Welding current leaves a rotating frame by two carbon brushes, 250 A each. This part gathers both braids into one heavy cable, and takes that cable's pull so that the brushes don't.

It lies on the flat back of an insulating holder, which has M6 threads at x ±48, y 0. The braids come out of the holder at x 0, y ±45.5, through 12.5 mm holes that must stay free. Each braid ends in an M8 lug with a 20 mm palm. The cable has an M10 lug with a 32 mm palm and a 21 mm barrel, and leaves along +x, low over the surface. Everything must be reachable from behind. The surroundings are warm and dusty. Make 200 a year.

It has to carry 500 A and hold three terminals, so I take copper flat bar, sawn to 120 × 50 × 12 mm, then drilled and tapped. The full section of 600 mm² carries 0.8 A/mm², so current doesn't set the thickness. The threads do: 12 mm gives M10 more than one diameter and M8 one and a half.

The cable's lug sits in the middle. The braid lugs go to x −30, y ±13, away from the cable, where their palms clear each other by 6 mm and the large palm by nearly 7. At 50 mm wide the bar stays 14 mm clear of the braids' exits.

The cable's barrel runs over one fixing screw. Both M6 heads are therefore sunk 7 mm, which puts them below the surface and leaves 5 mm of copper under them. The contact faces stay bare.

CAD program (CadQuery, mm):

```python
"""Brush strap."""

import cadquery as cq

CLEARANCE = {3: 3.4, 4: 4.5, 5: 5.5, 6: 6.6, 8: 9, 10: 11, 12: 13.5, 16: 17.5}
COUNTERBORE = {3: 6.5, 4: 8, 5: 10, 6: 11, 8: 15, 10: 17.5, 12: 20, 16: 26}
STRAP, STRAP_SCREWS, PIGTAIL_LUGS = (120, 50, 12), [(-48, 0), (48, 0)], [(-30, -13), (-30, 13)]
RETURN_LUG_SCREW, PIGTAIL_LUG_SCREW = 10, 8

# screwed to the holder, so that the heavy cable doesn't pull on the brushes
result = (
    cq.Workplane("XY")
    .box(*STRAP, centered=(True, True, False))
    .faces(">Z")
    .workplane(origin=(0, 0, 0))
    .pushPoints(STRAP_SCREWS)
    .cboreHole(CLEARANCE[6], COUNTERBORE[6], 7)
    .pushPoints([(0, 0)])
    .hole(RETURN_LUG_SCREW)
    .pushPoints(PIGTAIL_LUGS)
    .hole(PIGTAIL_LUG_SCREW)
)
```
